- Job: guides one of four upright posts that keep a rack carrier's lift frame from moving sideways.
- Post: 24.9 mm diameter, axis 22 mm out from the face of a 10 mm steel side plate. The plate may be drilled and tapped.
- Bearings: two bought dry bushes, 25 bore, 28 outside, 25 long.
- Room along the post: 68 mm, between the frame when down and the post's end cap when up.
- Travel 60 mm. Raised, the frame grips the post about 62 mm above the guide.
- Side load at the frame: up to 1.1 kN per post.
- The guide must come off and go back without being lined up again.
- Indoors, dusty, no grease.
- 2,000 a year.

The side load acts well above the guide, so the two bushes should stand as far apart as the room allows. A block 64 mm high leaves 2 mm at each end and puts the bush centres 37 mm apart. At worst the upper bush bears 1.1 × 112.5 / 37 = 3.3 kN, or 5 MPa on 25 × 25 mm.

I mill it from sawn 6061 aluminium, 70 wide and 45 deep. One 28 mm bore runs right through for both bushes, so they line up without reaming. It leaves 8 mm of wall toward the plate and 9 outside.

Four M8 screws stand 50 × 36 mm apart, beside the bore. Their counterbores are 29 deep and leave 16 mm under the heads, so short screws do. Two 6 mm dowels in blind holes bring the block back to its place after service.

CAD program (CadQuery, mm):

```python
"""Guide block. z = 0 is its face against the side plate, and z points away from the plate; y points up, along the post."""

import cadquery as cq

PLATE_T = 10
WEB_X = 185  # the side plate's inner face; this and GUIDE_X, the post's axis, are measured from the vehicle's middle
GUIDE_X = 217
GUIDE_SEAT = 28
BLOCK, BLOCK_HOLES, BLOCK_GRIP = (70, 64, 45), (50, 36), 16  # along, high, deep
CLEAR = {3: 3.4, 4: 4.5, 5: 5.5, 6: 6.6, 8: 9, 10: 11}
LEAD_IN = 0.5


def corners(a, b, x=0, y=0):
    return [(x + s * a / 2, y + t * b / 2) for s in (-1, 1) for t in (-1, 1)]


BLOCK_DOWELS = corners(BLOCK_HOLES[0], 0)[::2]
HEAD_SINK = (15, 8.5)
BLOCK_AXIS, DOWEL_DEPTH = GUIDE_X - WEB_X - PLATE_T, 12


def make_guide_block():
    return (
        cq.Workplane("XY")
        .box(*BLOCK, centered=(True, True, False))
        .faces(">Y")
        .workplane(origin=(0, BLOCK[1] / 2, BLOCK_AXIS))
        .cskHole(GUIDE_SEAT, GUIDE_SEAT + 2 * LEAD_IN, 90)
        .faces(">Z")
        .workplane(origin=(0, 0, BLOCK[2]))
        .pushPoints(corners(*BLOCK_HOLES))
        .cboreHole(CLEAR[8], HEAD_SINK[0], BLOCK[2] - BLOCK_GRIP)
        .faces("<Z")
        .workplane(origin=(0, 0, 0))
        .pushPoints(BLOCK_DOWELS)
        .hole(6, DOWEL_DEPTH + 0.4)
    )


result = make_guide_block()
```
